In a mobile downdraft welding table the filters are pushed in until they meet a stop on the cabinet's back panel. Their depth matters, because the clamp levers pass only 2 mm in front of the main filter.

Datum: the back panel's inner face, the middle of the width and the shelf's top. Every filter is 592 mm wide and must come to rest with its rear face 49 mm from the panel.

The same part is used in two places:

- below the shelf, behind the main filter, which is 292 mm high, weighs 8.1 kg and has its top 63 mm below the shelf's top when clamped;
- above it, behind a prefilter 48 mm high that lies on the shelf and a spark mesh 25 mm high that lies on the prefilter.

Users push with about 40 N on a pull 120 mm wide in the middle of each filter. Dust and grit are present. 400 tables are built a year, with two stops each. That makes 800 stops a year.

What counts is a fixed depth of 49 mm and a filter that stays square against it. The stop is a channel of 1.5 mm DC01, laser cut, folded and powder coated. Its web is spot welded to the back panel, and its two 49 mm legs meet the filter edge-on, which makes them stiff in the direction of the push.

It is 240 mm long and centred. A push anywhere on the 120 mm pull then falls between the stop's ends, so it can't swing the filter round one of them.

The channel is 40 mm high. Above the shelf it is set with its lower edge 22 mm up, which puts one leg behind the prefilter and the other, at about 61 mm, behind the mesh. Below the shelf both legs meet the main filter's frame. One shape thus serves both places.

CAD program (FreeCAD, mm):

```python
"""Filter stop.

The origin lies on the back panel's inner face, at the middle of the stop's length and height.
That is 42 above the shelf's top for the upper stop, and 192 below it for the lower one. The filters lie toward -y.
"""

import FreeCAD as App
import Part
from FreeCAD import Vector

SHEET = 1.5
FRONT_Y = -278
BACK_Y = 316
MID_Y = (FRONT_Y + BACK_Y) / 2
FILTER_L = 490
GUIDE_H = 40
STOP_L = 240


def rounded_block(length, y0, y1, height, radius):
    """A block centred on x and z, with its two long edges at y1 rounded."""
    block = Part.makeBox(length, y1 - y0, height, Vector(-length / 2, y0, -height / 2))
    edges = [e for e in block.Edges if e.BoundBox.XLength > length / 2 and abs(e.CenterOfMass.y - y1) < 1e-4]
    return block.makeFillet(radius, edges)


def fence(length, reach):
    """A channel that is spot welded by its web, y = 0, to the back panel; a filter comes to rest against its edges, y = -reach"""
    outside = rounded_block(length, -reach, 0, GUIDE_H, 2 * SHEET)
    inside = rounded_block(length, -reach, -SHEET, GUIDE_H - 2 * SHEET, SHEET)
    return outside.cut(inside)


def make_filter_stop():
    return fence(STOP_L, BACK_Y - 2 * SHEET - MID_Y - FILTER_L / 2)


result = make_filter_stop()
Part.show(result)
```
